Three of these close a ring under a motion platform, tying its pedestals to each other and to a concrete floor with M16 anchors; 60 are needed a year, for indoor use. From the machine's centre, with y out through this part's middle, a pedestal stands 60° either side of y, 350 mm wide and 600 to 1,005 mm out, half of it on this part. Along each pedestal's centre line, M14 bolts come 632 and 968 mm out, 43 and 129 mm toward this part's middle, and reach 14.5 mm below the pedestal; 8 mm dowels stand 108 mm toward the middle, at 616 and 935 mm for the +x pedestal and at 935 mm for the other, while each pedestal may pull up with 34 kN, loose cables cross the part, and an M8 earth tag needs bare metal.

The part is a flat plate with holes, so it is laser-cut from S235, then reamed and tapped in a jig. The bolts reach 14.5 mm, which sets the thickness at 15 mm: a thread about one diameter long, and no bolt end touches the floor. Eight bolts share a pedestal's 34 kN, 4.3 kN each on average.

Each end stops 0.5 mm short of the pedestal's centre line, so neighbouring plates never touch. Between the pedestals the strip runs from 435 to 654 mm out, which leaves room for five 18 mm anchor holes. The three dowel holes are 7.98 mm for a press fit, with a small countersink to start the dowel.

Both long edges are bevelled by 2 mm on top where cables cross. The M8 earth thread sits 13 mm from the inner edge. It and the faces under the pedestals stay free of paint.

The part in CadQuery (millimetres):

```python
"""Link plate."""

import math
import cadquery as cq

EDGE = 0.5  # broken edges
PLATE_T, PLATE_EDGE = 15, 2  # the two long edges, which the cables cross, are chamfered
PLATE_IN = 435  # centre to a link plate's inner edge
SEAM = 0.5  # half the gap between link plates under a pedestal
TOE_R, HEEL_R, PEDESTAL_W = 1005, 600, 350
ANCHOR_D, ANCHORS = 18, [(0, 545), (-515, 560), (515, 560), (-640, 602), (640, 602)]  # for M16 floor anchors; the floor is drilled through the base before the legs go on
FOOT_BOLT_RS, RIB_PITCH = (632, 968), 86
FOOT_BOLT_D = 14
EARTH_X = 300
EARTH_IN = 13
BASE_DOWEL_D = 8
BASE_DOWELS = [(935, 108), (935, -108)]
BASE_SLOT_AT = (616, 108)
DOWEL_PRESS = 0.02
EARTH_AT = (EARTH_X, PLATE_IN + EARTH_IN)
FOOT_BOLTS = [(r, k * RIB_PITCH) for r in FOOT_BOLT_RS for k in (-1.5, -0.5, 0.5, 1.5)]


def polar(r, angle, left=0):
    """The point r out along the angle, and so far to the left of that line."""
    c, s = math.cos(math.radians(angle)), math.sin(math.radians(angle))
    return r * c - left * s, r * s + left * c


PLATE_JOG = (PLATE_IN - HEEL_R / 2) / math.sin(math.radians(60))
LINK_HALF = [polar(HEEL_R, 30, PLATE_JOG), polar(HEEL_R, 30, SEAM), polar(TOE_R, 30, SEAM), polar(TOE_R, 30, PEDESTAL_W / 2)]
LINK_TAPS = [(side * polar(r, 30, s)[0], polar(r, 30, s)[1]) for side in (-1, 1) for r, s in FOOT_BOLTS if s > 0]
LINK_DOWELS = [polar(r, 30 if s > 0 else 150, s) for r, s in (*BASE_DOWELS, BASE_SLOT_AT)]

plate = (
    cq.Workplane("XY")
    .polyline([*LINK_HALF, *[(-x, y) for x, y in LINK_HALF[::-1]]])
    .close()
    .extrude(PLATE_T)
    .faces(">Z")
    .edges(">Y")
    .chamfer(PLATE_EDGE)
)

# the inner edge's bevel stops square at the corners
bevel = (
    cq.Workplane("YZ")
    .center(PLATE_IN, PLATE_T)
    .polygon(4, 2 * PLATE_EDGE)
    .extrude(LINK_HALF[0][0], both=True)
)

result = (
    plate.cut(bevel)
    .faces(">Z")
    .workplane(origin=(0, 0, PLATE_T))
    .pushPoints(LINK_DOWELS)
    .cskHole(BASE_DOWEL_D - DOWEL_PRESS, BASE_DOWEL_D + 2 * EDGE, 90)
    .pushPoints(ANCHORS)
    .hole(ANCHOR_D)
    .pushPoints(LINK_TAPS)
    .hole(FOOT_BOLT_D)
    .pushPoints([EARTH_AT])
    .hole(8)
)
```
